We need the plate that carries a printer's heated bed up and down, cantilevered forward from two guide rods.

Datum: top face, machine's centre line, y to the rear. Two guide bushes at (±79, 149) have 21 mm barrels that pass upward through the plate, and square flanges below with four M4 screws on a 32 mm circle, at 45°. The lifting nut at (0, 143) has a 10.2 mm barrel and four M3 threads on a 16 mm circle, on the axes. The bed stands on three springs, 7 mm inside and 9 mm outside, at (±100, -120) and (0, 80); its screws pass down through them to levelling nuts under the plate, whose 6 mm collars stand in the plate. A cover takes M3 screws at (±60, 123), a cable clip an M4 at (-95.5, 78).

The bed weighs 1.2 kg and carries 2 kg, centred at y = -21. At the bottom the rear edge must press a switch lever at x = 31 to 47, y = 161.5 to 165. The rear wall is at 166.5. Behind y = 99, stay within 102 mm of the centre line. 100 a year.

This is a flat cantilever, so I cut it by laser from 5 mm aluminium, 6061-T6, then drill and tap it in a jig. A folded tray of thin sheet would be stiffer for its weight, but 5 mm of plate takes the bushes' M4 threads directly.

The plate is 230 mm wide in front, to reach the levelling points, and narrows to 200 mm behind y = 95 to pass the parts in the rear corners. It ends at y = 165, over the switch lever and 1.5 mm from the wall.

Two windows of 60 x 150 mm save 0.24 kg and leave a section 110 mm wide. The front levelling points carry 16 N, which makes 16 x 170 / 458 = 6 MPa at the windows' rear end. Strength is ample; stiffness is the compromise. The 2 kg load lowers the front by up to 0.7 mm.

The levelling holes are 6.2 mm, so the nuts' collars turn freely in them. The laser's edges are broken by tumbling.

CAD program (CadQuery, mm):

```python
"""Platform."""

import math
import cadquery as cq

M3_CLEAR = 3.4
P_CLIP = dict(cable=5, width=10, band=1.2, screw=10.5, end=15.5)  # nylon P-clip for M4
PLATFORM_T = 5
PLATFORM_X, PLATFORM_TAIL, PLATFORM_Y = 115, 100, (-130, 80, 95, 165)
PLATFORM_WINDOWS, PLATFORM_WINDOW = [(-48, -25), (48, -25)], (60, 150)
Z_RODS = [(-79, 149), (79, 149)]
Z_BUSH = (21, 57, 32, 6)  # LMK12L: barrel, length, flange square, flange
Z_BUSH_HOLES = [(16 * math.cos(math.radians(a)), 16 * math.sin(math.radians(a))) for a in (45, 135, 225, 315)]
Z_SCREW = (0, 143)
Z_NUT = (22, 3.5, 10.2, 15)  # flange, its thickness, barrel, length
Z_NUT_HOLES = [(-8, 0), (8, 0), (0, -8), (0, 8)]
LEVELLERS = [(-100, -120), (100, -120), (0, 80)]
LEVELLER_HOLE = 6.2
BED_CLAMP = (-106, 78)
BED_CLAMP_SCREW = (BED_CLAMP[0] + P_CLIP["screw"], BED_CLAMP[1])
BED_COVER_SCREWS = [(-60, 123), (60, 123)]

Z_NUT_POINTS = [(Z_SCREW[0] + x, Z_SCREW[1] + y) for x, y in Z_NUT_HOLES]
PLATFORM_M4 = [(x + u, y + v) for x, y in Z_RODS for u, v in Z_BUSH_HOLES]

front, waist, neck, rear = PLATFORM_Y
right = [(PLATFORM_X, front), (PLATFORM_X, waist), (PLATFORM_TAIL, neck), (PLATFORM_TAIL, rear)]

windows = (
    cq.Workplane("XY")
    .pushPoints(PLATFORM_WINDOWS)
    .rect(*PLATFORM_WINDOW)
    .extrude(-PLATFORM_T)
    .edges("|Z")
    .fillet(12)
)

platform = (
    cq.Workplane("XY")
    .polyline(right + [(-x, y) for x, y in right[::-1]])
    .close()
    .extrude(-PLATFORM_T)
    .edges("|Z and (not >Y)")
    .fillet(8)
    .edges("|Z and >Y")
    .fillet(3)
    .cut(windows)
)

for d, points in [
    (Z_BUSH[0] + 0.2, Z_RODS),
    (Z_NUT[2] + 0.2, [Z_SCREW]),
    (LEVELLER_HOLE, LEVELLERS),
    (M3_CLEAR, Z_NUT_POINTS),
    (3, BED_COVER_SCREWS),  # M3
    (4, PLATFORM_M4 + [BED_CLAMP_SCREW]),  # M4
]:
    platform = platform.pushPoints(points).hole(d)

result = platform
```
